This upright carries the spray pipes of a greenhouse cart between a square post below and a folding joint above. Heights are from the floor: the post, 23 mm wide inside, ends at 830 mm, is open on one side above 690 mm, has M6 cross bolts at 748 and 794 mm and an index hole at 620 mm that must stay clear; the joint's square sleeve, also 23 mm inside, starts at 1767 mm with a 6 mm cross pin at 1783 mm, and the hinged section above comes down to 1838 mm. Pipe clamps of 22 mm bore grip it at 893 and 1615 mm. Someone may push it toward the post's open side with 200 N at 1250 mm, at right angles to the bolts; it is wetted with crop sprays, and 200 are needed a year.

The clamps fix the outside at 22 mm, so strength has to come from the wall. On the post's open side only the bolts hold the mast, so the push bends it most at the upper one: 200 N x 0.456 m = 91 N m. A 3 mm wall gives about 123 MPa, some 60% of the yield of 304. With 1.5 mm it would be about 200 MPa, too close.

Stainless tube needs no paint under the clamps and can be welded to the sleeve. It is sawn to 1170 mm, drilled in a jig and passivated after welding.

The foot is at 650 mm, above the index hole, and the top at 1820 mm, 53 mm inside the sleeve and clear of the hinged section.

The bolt holes run across the direction of the push, so they lie where bending stress is lowest.

The part in CadQuery (millimetres):

```python
"""Lower mast. z = 0 is its foot, 650 above the floor."""

import cadquery as cq

CLEAR = {4: 4.5, 5: 5.5, 6: 6.6, 8: 9, 10: 11}  # clearance holes, ISO 273
PIN_D = 6
POST_BOLT_Z = (748, 794)
MAST_D = 22
LOWER_WALL = 3
LOWER_MAST = (650, 1820)
SLEEVE_PIN_Z = 1783


def bore(d, z):
    return (
        cq.Workplane("YZ")
        .center(0, z - LOWER_MAST[0])
        .circle(d / 2)
        .extrude(MAST_D, both=True)
    )


def tube(d, wall, length):
    return cq.Workplane("XY").circle(d / 2).circle(d / 2 - wall).extrude(length)


def span(ends):
    return ends[1] - ends[0]


part = tube(MAST_D, LOWER_WALL, span(LOWER_MAST))
for d, z in [*[(CLEAR[6], z) for z in POST_BOLT_Z], (PIN_D, SLEEVE_PIN_Z)]:
    part = part.cut(bore(d, z))

result = part
```
